The lower half of a round toy controller holds two AAA cells, 10.5 × 44.5 mm at most, and carries a wound 2 mm charging lead; 200,000 a year. From the centre of the seam plane, z up:

- Deck bore 71.6 mm across above the seam.
- Bowl ledge at z −1, 73.5 mm inside; bowl wall about 73 mm inside below it.
- Circuit board 65.2 mm across, underside z −4.2, pins down to −6.4; 2 mm screws rise at (±11, −23), (±9, 24).
- Contacts 0.3 mm thick, 11.9 high: two 9.4 wide at one end (y ±5.4), one 20.2 wide at the other. Barbs add 0.35 a side, buttons 0.6; springs work at 4 to 5 mm. The two narrow contacts have solder tabs, 3 wide, that rise 3.6 above their top edges.
- Flush door 51.1 × 23.2 × 1.4, tongues at x ±12, screw lug 6.6 across, 3.2 deep at y −16.2.

It passes 110 N from deck and board to the ledge. A reversed cell must not make contact.

The lead sets the outside: a 64.6 mm drum leaves about 4 mm to the bowl, two cable thicknesses. Above it a cone widens to a step 74.6 mm across that rests on the ledge.

The height of 22.5 mm stacks a 13.4 mm cell bay and its 1.3 mm roof, and still leaves 1.4 mm under the lowest pins. The bay is 49.7 mm long: a 44.3 mm cell, 4.2 mm of spring, one 0.6 mm button and two plates. Rails hold the plates in 0.4 mm slots and stand 1.4 mm off the end wall. A button reaches only 0.9 mm, so a reversed cell's flat end stops short of it.

Four hollow towers meet the board, share the compression with the rim and take the screws from below. Slots beside the bay let the door's tongues hook over the 1.4 mm floor. It is injection moulded in ABS. Core blades open the slots, so the tool pulls straight.

CAD program (CadQuery, mm):

```python
"""Base."""

import math
import cadquery as cq

DRAFT = 1
RIB_DRAFT = 0.6
SIDES = (1, -1)
BOWL_H = 46
SEAT_STEP, SEAT_DROP = 0.8, 1  # width of the step that rests on the bowl's ledge, and its depth below the seam
SEAM_Z = BOWL_H - 2  # deck and base meet here, and have their origin here
BELT_R = 37.4
WALL = 1.5
CASE_SCREWS = [(s * x, y) for s in SIDES[::-1] for x, y in ((11, -23), (9, 24))]
PILOT_D = 1.6
CLEAR_D = 2.2
BOSS_D = 4
BASE_H, DRUM_R, CONE_H, BASE_ROUND = 22.5, 32.3, 10, 2.5
LIP_R, LIP_T, LIP_H = 35.65, 1, 1.5
CELL_D, CELL_L, CELL_Y = 10.3, 44.3, 5.4  # IEC R03 (AAA), 10.5 at most by 43.5 to 44.5
STRIP_T = 0.3
PLATE_W = 9.4
BUTTON_H = 0.6
COIL_L = 4.2
BAY = (CELL_L + 2 * STRIP_T + BUTTON_H + COIL_L, 21.8, 13.4)
BAY_WALL = 1.3
DOOR_T = 1.4
DOOR_LEDGE = 1
DOOR_SCREW_Y, DOOR_CUP_D, DOOR_PILOT, HEAD_ROOM_D, HEAD_SINK = -16.2, 7.2, 7.6, 4.4, 1.8
NECK_L = 3
TONGUE_X = 12
TONGUE_W = 5
TOWER_D = 6.6
TOOTH = 0.35
TOOTH_BITE = 0.2
TAB_W = 3
SLOT_W, RAIL_T, RAIL_REACH = 0.4, 1, 1  # the rails keep a reversed cell's flat end off the button
TX_T = 1.2
TX_TOP = SEAM_Z - 3


def tan(degrees):
    return math.tan(math.radians(degrees))


def at_height(z):
    return cq.Workplane("XY", origin=(0, 0, z))


def cone(bottom_r, top_r, height, foot):
    """An upright cone standing on a point."""
    return cq.Workplane(obj=cq.Solid.makeCone(bottom_r, top_r, height, cq.Vector(*foot), cq.Vector(0, 0, 1)))


DOOR = (BAY[0] + 2 * DOOR_LEDGE, BAY[1] + 2 * DOOR_LEDGE)


def door_block(grow, z, height):
    """The door's outline, with its screw cup, as a block."""
    cup_d = DOOR_CUP_D + 2 * grow
    cup = at_height(z).center(0, DOOR_SCREW_Y / 2).slot2D(cup_d - DOOR_SCREW_Y, cup_d, 90).extrude(height)
    return (
        at_height(z)
        .rect(DOOR[0] + 2 * grow, DOOR[1] + 2 * grow)
        .extrude(height)
        .edges("|Z")
        .fillet(1.2 + grow)
        .union(cup)
    )


def base_hollows(grow):
    """What the underside of the base sinks in: cell bay, door recess and screw towers, grown by a wall or a part of it."""
    floor, board = -BASE_H, TX_TOP - TX_T - SEAM_Z
    share = grow / BAY_WALL
    bay_h = BAY[2] + grow
    spread = grow + bay_h * tan(RIB_DRAFT)
    hollows = (
        at_height(floor)
        .rect(BAY[0] + 2 * spread, BAY[1] + 2 * spread)
        .extrude(bay_h, taper=RIB_DRAFT)
        .union(door_block(grow, floor, DOOR_T + grow))
        .union(
            at_height(floor)
            .center(0, DOOR_SCREW_Y)
            .circle(DOOR_CUP_D / 2 + grow - 0.01)
            .extrude(DOOR_T + HEAD_SINK + grow)
        )
    )
    tall = board - floor - BAY_WALL + grow
    top_r = (HEAD_ROOM_D + (TOWER_D - HEAD_ROOM_D) * share) / 2
    for x, y in CASE_SCREWS:
        hollows = hollows.union(cone(top_r + tall * tan(RIB_DRAFT), top_r, tall, (x, y, floor)))
    return hollows


def tongue_slots():
    """Slots down the bay's back wall; the door's tongues hook over the floor at their foot."""
    spread = BAY[2] * tan(DRAFT)
    return (
        at_height(DOOR_T - BASE_H + BAY[2])
        .pushPoints([(s * TONGUE_X, BAY[1] / 2 + 1.7) for s in SIDES])
        .rect(TONGUE_W + 0.6 + 2 * spread, 4.4 + 2 * spread)
        .extrude(-BAY[2], taper=DRAFT)
    )


floor, ceiling, end = -BASE_H, BAY[2] - BASE_H, BAY[0] / 2
drum_foot = DRUM_R - (BASE_H - CONE_H) * tan(DRAFT)
outside = [
    (0, floor),
    (drum_foot, floor),
    (DRUM_R, -CONE_H),
    (BELT_R - SEAT_STEP - 0.1, -SEAT_DROP),
    (BELT_R - 0.1, -SEAT_DROP),
    (BELT_R - 0.1, 0),
    (LIP_R, 0),
    (LIP_R - 0.05, LIP_H - 0.3),
    (LIP_R - 0.3, LIP_H),
]
inside = [
    (LIP_R - LIP_T - 0.05, LIP_H),
    (LIP_R - LIP_T - 0.15, -1.7),
    (DRUM_R - WALL, 0.4 - CONE_H),
    (drum_foot - WALL, floor + DOOR_T),
    (0, floor + DOOR_T),
]
section = (
    cq.Sketch()
    .polygon(outside + inside + outside[:1])
    .vertices(cq.selectors.NearestToPointSelector((drum_foot, floor, 0)))
    .fillet(BASE_ROUND)
    .reset()
    .vertices(cq.selectors.NearestToPointSelector((drum_foot - WALL, floor + DOOR_T, 0)))
    .fillet(BASE_ROUND - WALL)
    .reset()
)
base = cq.Workplane("XZ").placeSketch(section).revolve(360, (0, 0, 0), (0, 1, 0))

screw_z = floor + DOOR_T + HEAD_SINK
base = (
    base.union(base_hollows(BAY_WALL))
    .union(cone(BOSS_D / 2 + 0.2, BOSS_D / 2, DOOR_PILOT + 1 - BAY_WALL, (0, DOOR_SCREW_Y, screw_z + BAY_WALL)))
    .cut(base_hollows(0))
    .cut(tongue_slots())
    .cut(cq.Workplane("XY").pushPoints(CASE_SCREWS).circle(CLEAR_D / 2).extrude(-BASE_H))
    .cut(cone(PILOT_D / 2, PILOT_D / 2 - 0.08, DOOR_PILOT, (0, DOOR_SCREW_Y, screw_z)))
    .cut(cone(CLEAR_D / 2 + 0.1, CLEAR_D / 2, NECK_L - DOOR_T, (0, DOOR_SCREW_Y, screw_z)))
)

# Rails hold the contact plates against the bay's end walls.
rail_x, rail_h = end - SLOT_W - RAIL_T / 2, BAY[2] - DOOR_T - 0.6
slot = PLATE_W / 2 + TOOTH - TOOTH_BITE
edge = CELL_Y + slot
base = (
    base.union(
        at_height(ceiling)
        .rarray(2 * rail_x, 2 * edge, 2, 2)
        .rect(RAIL_T, 2 * RAIL_REACH)
        .extrude(-rail_h, taper=RIB_DRAFT)
    )
    .union(
        at_height(ceiling)
        .center(rail_x, 0)
        .rect(RAIL_T, 2 * (CELL_Y - slot + RAIL_REACH))
        .extrude(-rail_h, taper=RIB_DRAFT)
    )
    .union(
        at_height(ceiling)
        .rarray(2 * end - SLOT_W, 2 * (edge + 0.5), 2, 2)
        .rect(RAIL_T + SLOT_W, 1)
        .extrude(-rail_h)
    )
    .union(
        at_height(ceiling)
        .center(end - SLOT_W / 2, 0)
        .rect(RAIL_T + SLOT_W, 2 * (CELL_Y - slot))
        .extrude(-rail_h)
    )
)

# A keel parts the two cells and two ribs hold them down; the solder tabs pass through the bay's ceiling.
keel = at_height(ceiling).rect(30, 1.6).extrude(-4, taper=5)
ribs = (
    at_height(ceiling)
    .pushPoints([(s * 12, 0) for s in SIDES])
    .rect(1, BAY[1])
    .extrude(DOOR_T + CELL_D + 0.5 - BAY[2])
)
tabs = (
    at_height(ceiling)
    .pushPoints([(end - 0.5, s * CELL_Y) for s in SIDES])
    .rect(1, TAB_W + 0.4)
    .extrude(BAY_WALL)
)
base = base.union(keel).union(ribs).cut(tabs)

result = base
```
